- Closes two pivots of a folding multitool: the plier handle's and the saw's. Two per tool, 60,000 a year.
- Datum: the outer face on which it bears.
- Plier handle: covers a 6.0 mm bore in an eye 10.6 mm across. A barrel tapped M3, 4.4 mm deep, starts 0.2 mm below the face. Tightening presses spring washers to 135 N, and that setting must last.
- Saw: covers a 4.5 mm hole. A barrel tapped M3 right through starts 0.2 mm below the face and is drawn tight against the wall.
- Other heads on the saw's side of the tool stand 0.9 mm proud; this one should not stand higher.
- Users adjust it with a common key. Wet use.

One screw serves both places if its head covers the larger bore. At 7.0 mm across, it bears on a ring 0.5 mm wide round the 6 mm hole, about 10 mm², so 135 N presses with only 13 MPa. Soft stainless 304 is enough, and it can be cold headed and thread rolled.

The head is 0.8 mm high, with a 0.4 mm rim sloping up to a flat 4.9 mm across. That low head leaves room for only a small six-lobe recess, T6, 0.7 mm deep below a shallow lead-in.

The shank is 4.0 mm long, so it ends 0.6 mm before the shallower thread does. Its first 0.5 mm is a plain neck of 2.68 mm, which keeps thread run-out away from the head. The barrels start 0.2 mm below the face, so in a plain mouth the last 0.3 mm of the neck would meet an M3 thread only about 2.5 mm wide inside, and the head could stop 0.3 mm off its face. The barrels' designer is therefore asked for a 90° countersink 3.8 mm across in the mouths of both. It is still 2.8 mm wide at 0.5 mm deep, so the neck stays free even when a user takes up wear until the barrel meets the head. In the saw's 4.5 mm hole it leaves the barrel a rim about 0.3 mm wide, which carries no load. Threadlocker keeps the setting.

The part in CadQuery (millimetres):

```python
"""Lever screw."""

import cadquery as cq

LEVER_HEAD = (7.0, 4.9, 0.8)
HEAD_RIM = 0.4
LEAD_IN = (2.8, 0.1)
T6 = (1.75, 0.8)
SCREW_L = 4.0
NECK_D = 2.68  # the head seats only if the barrels' mouths are countersunk 90 degrees to 3.8 across


def six_lobe(across, depth, top):
    plane = cq.Workplane("XY", origin=(0, 0, top))
    flutes = plane.polarArray(0.54 * across, 0, 360, 6).circle(0.18 * across).extrude(-depth)
    return plane.circle(across / 2).extrude(-depth).cut(flutes)


def head_profile(head):
    (across, top, height), (mouth, dish) = head, LEAD_IN
    return [
        (across / 2, 0),
        (across / 2, HEAD_RIM),
        (top / 2, height),
        (mouth / 2, height),
        (mouth / 2 - dish, height - dish),
        (0, height - dish),
    ]


def screw_profile(head, length, d=3):
    return [
        (0, -length),
        (d / 2, -length),
        (d / 2, -0.5),
        (NECK_D / 2, -0.5),
        (NECK_D / 2, 0),
        *head_profile(head),
    ]


profile = screw_profile(LEVER_HEAD, SCREW_L)
across, depth = T6

result = (
    cq.Workplane("XZ")
    .polyline(profile)
    .close()
    .revolve(360, (0, 0, 0), (0, 1, 0))
    .cut(six_lobe(across, depth, LEVER_HEAD[2]))
)
```
